This plate carries a microscope attachment's filter turret below and its viewing head above. With x rearward from the front seam, y from the centre line and z up from the housing's underside, it rests at z 54 over M4 threads at (-13, -57), (63, 52), (98, ±28), and 3 mm pins at (98, 40) and (98, -20), between walls 62 mm off centre at x 0 and 50 at x 97; a top plate lies at z 65.7, and a 73 mm round head socket loaded with 40 N sits at (54, 0) from z 59.5, and its 8 mm wide tab reaches y -42.5 and holds a clamp screw, whose key comes in from that side. The turret's top turns at z 53 about a 10.5 mm pivot at (21, 0), a detent ball at (21, -56) has its spring ending at z 64.5, a motor hangs from M3 screws at (86.8, -24.3) and (70.6, -49.6), and sensors read magnets at 47 mm radius; 200 a year.

Head, turret and housing must stay true to one another, so all their seats are milled in one piece of 6061-T6, then anodised. The plate is 9 mm thick. A round register, 0.03 mm larger all round than the socket, centres it and leaves 5.5 mm underneath. Over the 111 mm from the front screw to the rear ones, 40 N gives 1,060 N mm, or about 5 MPa on the 43 mm of metal beside the light hole.

The detent's bore is blind from below, so its floor sets the spring's load. At 10.5 mm it is deeper than the plate, and an 8 mm boss rises over it. Four more bosses carry the top plate. Above the magnets the plate is cut to 3 mm, which brings the sensors close; aluminium lets the field through. The pin holes are 3.03 mm, so the bridge drops on freely. Inside corners of 3.5 mm suit the cutter.

The model, in CadQuery:

```python
"""Bridge."""

from math import cos, radians, sin, sqrt

import cadquery as cq

SHEET, HEIGHT = 2.28, 68
WALL_TOP = HEIGHT - SHEET
SEAM_X = 97
NOSE_X = -43
FRONT_W, REAR_W = 132, 108
SIDE_R = (SEAM_X**2 + ((FRONT_W - REAR_W) / 2) ** 2) / (FRONT_W - REAR_W)
TURRET_X = 21
PITCH_R = 33
AXIS_X = TURRET_X + PITCH_R
WALL = 4
TONGUE_X = 103
LIP_Y = 61.5
PILLAR = (-13, -57)
PILLAR_R = 4.5
BRIDGE_SCREWS = [PILLAR, (63, 52), (98, 28), (98, -28)]
DOWEL_FREE = 3.03
BRIDGE_DOWELS = [(98, 40), (98, -20)]
BRIDGE_Z, BRIDGE_TOP, BAR_X, BAR_END, BAR_CHAMFER = 54, 63, PILLAR[0] - PILLAR_R, 33, 4
WINDOW, WINDOW_AT = (10.5, 21), (-6, -9)
BAR_HOLES, PILLAR_SPOT_D = [(0, -53.5, 7), (0, 9, 3)], 10
SHELF_Z, SHELF_X, SHELF_Y, BOSS_D, INNER_R = 57, 47, 38.5, 8, 3.5
TOP_SCREWS = [(x, s * y) for x, y in ((10.5, 33.5), (93, 44.5)) for s in (1, -1)]
SOCKET_D = 73
SOCKET_BORE = 27
SOCKET_SCREW_R = 22
SOCKET_Z = 59.5
SOCKET_H = 10
TAB_W = 8
MODULE, RING_TEETH, PINION_TEETH, BACKLASH = 0.6, 204, 24, 0.1
PIVOT_HEAD = (14, 2)
PIVOT_HEAD_Z = 57.3
PIVOT_SEAT = (10.5, 3.1)
TRACK_R = 56
BALL_BORE = (4.03, 4)
SPRING_BORE = (3.9, 10.5)
SHAFT_ROOM = 7
MOTOR_ANGLE, MOTOR_R = -18.5 * 360 / RING_TEETH, MODULE * (RING_TEETH + PINION_TEETH) / 2 + BACKLASH
EAR_Y = 15
SENSOR_SCREWS = [(15, 43.5), (41.5, 43.5)]


def polar(r, angle, x=0):
    return x + r * cos(radians(angle)), r * sin(radians(angle))


DETENT = (TURRET_X, -TRACK_R)
MOTOR_PLACE = cq.Location((*polar(MOTOR_R, MOTOR_ANGLE, TURRET_X), 0), (0, 0, 1), MOTOR_ANGLE)
MOTOR_EARS = [(MOTOR_PLACE * cq.Location((0, y, 0))).toTuple()[0][:2] for y in (EAR_Y, -EAR_Y)]
SOCKET_SCREWS = [polar(SOCKET_SCREW_R, a) for a in (30, 150, 270)]


def level(z):
    return cq.Workplane("XY", origin=(0, 0, z))


def holes(z, points, d, depth):
    """Cutters for holes that go down from height z."""
    return level(z).pushPoints(points).circle(d / 2).extrude(-depth)


def nearest(z, *points):
    """Selector of the upright edges whose middles lie at height z over the points."""
    selector = cq.selectors.NearestToPointSelector((*points[0], z))
    for point in points[1:]:
        selector = selector + cq.selectors.NearestToPointSelector((*point, z))
    return selector


def side(x):
    """Half width between the bowed sides, inside the wall."""
    return sqrt((SIDE_R - WALL - 0.5) ** 2 - x**2) - (SIDE_R - FRONT_W / 2)


middle = (BRIDGE_Z + BRIDGE_TOP) / 2
bridge = (
    level(BRIDGE_Z)
    .moveTo(BAR_X, -LIP_Y)
    .lineTo(0, -LIP_Y)
    .threePointArc((TONGUE_X / 2, -side(TONGUE_X / 2)), (TONGUE_X, -side(TONGUE_X)))
    .lineTo(TONGUE_X, side(TONGUE_X))
    .threePointArc(((TONGUE_X + 52) / 2, side((TONGUE_X + 52) / 2)), (52, side(52)))
    .lineTo(52, 47.5)
    .lineTo(-8, 47.5)
    .lineTo(-8, BAR_END)
    .lineTo(BAR_X, BAR_END)
    .close()
    .extrude(BRIDGE_TOP - BRIDGE_Z)
    .edges(nearest(middle, (BAR_X, -LIP_Y)))
    .fillet(PILLAR_R)
    .edges(nearest(middle, (-8, BAR_END), (52, 47.5)))
    .fillet(INNER_R)
)
bosses = level(BRIDGE_TOP).pushPoints(TOP_SCREWS + [DETENT]).circle(BOSS_D / 2).extrude(WALL_TOP - BRIDGE_TOP)
bridge = bridge.union(bosses)

bar_chamfer = (
    cq.Workplane("XZ")
    .polyline([(BAR_X, BRIDGE_TOP - BAR_CHAMFER), (BAR_X + BAR_CHAMFER, BRIDGE_TOP), (BAR_X, BRIDGE_TOP)])
    .close()
    .extrude(FRONT_W, both=True)
)
shelf = (
    level(SHELF_Z)
    .polyline(
        [
            (NOSE_X, BAR_END),
            (5, BAR_END),
            (5, SHELF_Y),
            (SHELF_X, SHELF_Y),
            (SHELF_X, FRONT_W),
            (NOSE_X, FRONT_W),
        ]
    )
    .close()
    .extrude(HEIGHT - SHELF_Z)
    .edges(nearest((SHELF_Z + HEIGHT) / 2, (5, BAR_END), (SHELF_X, SHELF_Y)))
    .fillet(INNER_R)
)
bridge = bridge.cut(bar_chamfer).cut(shelf)

# Register of the head socket, and a channel for the key of its clamp screw
register = level(SOCKET_Z).center(AXIS_X, 0).circle(SOCKET_D / 2 + 0.03).extrude(SOCKET_H)
channel = level(SOCKET_Z).center(AXIS_X, -FRONT_W / 2).rect(TAB_W + 4, FRONT_W).extrude(SOCKET_H)
window = level(BRIDGE_Z).center(*WINDOW_AT).rect(*WINDOW).extrude(SOCKET_H).edges("|Z").fillet(2)
bridge = bridge.cut(register).cut(channel).cut(window)

thick = WALL_TOP - BRIDGE_Z
screws = [(AXIS_X + x, y) for x, y in SOCKET_SCREWS] + TOP_SCREWS + MOTOR_EARS
bridge = (
    bridge.cut(holes(WALL_TOP, [(AXIS_X, 0)], SOCKET_BORE, thick))
    .cut(holes(WALL_TOP, screws, 3, thick))
    .cut(holes(WALL_TOP, SENSOR_SCREWS, 2, thick))
    .cut(holes(WALL_TOP, BRIDGE_SCREWS, 4.5, thick))
    .cut(holes(WALL_TOP, BRIDGE_SCREWS, 7.6, thick - 4))
    .cut(holes(WALL_TOP, [PILLAR], PILLAR_SPOT_D, thick - 4))
    .cut(holes(WALL_TOP, BRIDGE_DOWELS, DOWEL_FREE, thick))
    .cut(holes(WALL_TOP, [(TURRET_X, 0)], PIVOT_SEAT[0] - 0.02, thick))
    .cut(holes(WALL_TOP, [(TURRET_X, 0)], PIVOT_HEAD[0] + 0.5, WALL_TOP - PIVOT_HEAD_Z))
    .cut(holes(WALL_TOP, [MOTOR_PLACE.toTuple()[0][:2]], SHAFT_ROOM, thick))
)
for d, depth in (BALL_BORE, SPRING_BORE):  # blind from below: its floor sets the spring's preload
    bridge = bridge.cut(holes(BRIDGE_Z + depth, [DETENT], d, depth))
for x, y, d in BAR_HOLES:
    bridge = bridge.cut(holes(WALL_TOP, [(x, y)], 3, thick))
    bridge = bridge.cut(holes(WALL_TOP, [(x, y)], d, thick / 2))

result = bridge
```
